- Takes the four M4 screws that pull a plastic spray tank up against its lid, under a drone.
- The tank's neck is up to 61 mm across. Round it is welded an HDPE collar, 88 mm across and 8 mm thick, with four 4.5 mm holes at 38 mm radius, 90° apart.
- The screws come from above and stand 6 mm out of the collar's underside. Nobody can hold loose nuts there.
- About 13 mm is free between the collar and the tank's shoulder.
- The full tank pulls with up to 120 N in a hard landing, and the joint must stay tight for years although HDPE creeps.
- Spray mist and drips. 100 a year.

Threads cut in HDPE would creep and let go, so the screws need metal under the collar. One ring with four tapped holes replaces four loose nuts and cannot turn. It slips over the neck before the collar is welded on, and then it can't be lost either.

The ring is 63 mm inside, which clears the neck by 1 mm all round, and 70 mm outside. Four lobes, 11 mm wide, reach out to the screws. Elsewhere the band is only 3.5 mm wide, which saves weight but still spreads the pull round the collar.

At 4.76 mm the 6061-T6 holds nearly seven turns of M4, and the 6 mm screw ends pass right through it, so every turn is used. It is laser cut, then drilled and tapped in a jig, and anodised black.

CAD program (OpenSCAD, mm):

```openscad
// Nut ring. Goes over the neck before the collar is welded on, and spreads the screws' pull under it.

$fn = 192;
eps = 0.01;

M4 = 4;
COLLAR_SCREWS_AT = 38;
NUT_RING_D = [63, 70];
NUT_RING_T = 4.76;
NUT_RING_LOBE = 11;

module nut_ring_blank() {
    difference() {
        offset(r = -2) offset(delta = 2) {
            circle(d = NUT_RING_D[1]);
            for (a = [45, 135])
                rotate(a)
                    hull()
                        for (x = [-COLLAR_SCREWS_AT, COLLAR_SCREWS_AT])
                            translate([x, 0]) circle(d = NUT_RING_LOBE);
        }
        circle(d = NUT_RING_D[0]);
    }
}

difference() {
    linear_extrude(NUT_RING_T) nut_ring_blank();
    for (k = [0:3])
        rotate(45 + 90 * k)
            translate([COLLAR_SCREWS_AT, 0, -eps])
                cylinder(d = M4, h = NUT_RING_T + 2 * eps);
}
```
